A device worn on the back of the hand is held by a strap across the palm. The wearer needs something to take hold of with the other hand when putting it on.

- The strap is 25 mm wide and 1.5 mm thick, and runs down the thumb side of the hand, leaning 27° from upright.
- The tab is sewn to the strap's inner face and reaches rearward from its rear edge, far enough for two fingertips.
- Between strap and hand there are 3 mm in all, for the tab and for ease of fit.
- The strap runs down inside a rigid side wing of the hand plate, which lies 1.5 mm outside the tab. The wing reaches 9 to 10 mm behind the strap's rear edge low down, and 20 mm at the top of the tab.
- It lies against bare skin for a whole session.
- Ten a year.

Anything stiff or thick here would press into the side of the hand, so the tab is a single layer of loop fabric, 1.5 mm thick. That uses half of the 3 mm and leaves the rest as ease.

It is cut flat by laser. The laser also seals the edge, so no hem doubles the thickness, and no die has to be paid for at ten a year.

The outline is 46 mm long and 24 mm high. Its front corner laps up to about 11 mm under the strap, which gives the seam its area. Some 29 mm reach out behind the strap's edge. The wing covers the first 9 to 10 mm of them, so about 20 mm are left to grip, still enough for finger and thumb. All corners have a 2 mm radius, so that none digs into the skin or starts to peel. The free part has an eye of 8 × 2.5 mm.

The part in build123d (millimetres):

```python
"""Pull tab. x runs forward along the hand, y up, and z from the strap to the hand.
The strap's middle line passes through (1, -19), its lower end forward."""

from build123d import *

STRAP_T = 1.5
TAIL = [(3, -25), (-10, -14), (-36, -11), (-43, -15), (-43, -23), (-38, -35), (-19, -34), (-15, -28), (-1, -34)]
TAIL_EYE = ((-29, -20), 8, 2.5, -28)  # middle, length, width, lean
Z = Vector(0, 0, 1)
CUT = Mode.SUBTRACT


def outline(corners, radius=0):
    with BuildSketch(mode=Mode.PRIVATE) as shape:
        with BuildLine():
            Polyline(*corners, close=True)
        make_face()
        if radius:
            fillet(shape.vertices(), radius)
    return shape.sketch


middle, length, width, lean = TAIL_EYE
with BuildPart() as tab:
    with BuildSketch():
        add(outline(TAIL, 2))
        with Locations(middle):
            SlotOverall(length, width, rotation=lean, mode=CUT)
    extrude(amount=STRAP_T, dir=Z)

result = tab.part
```
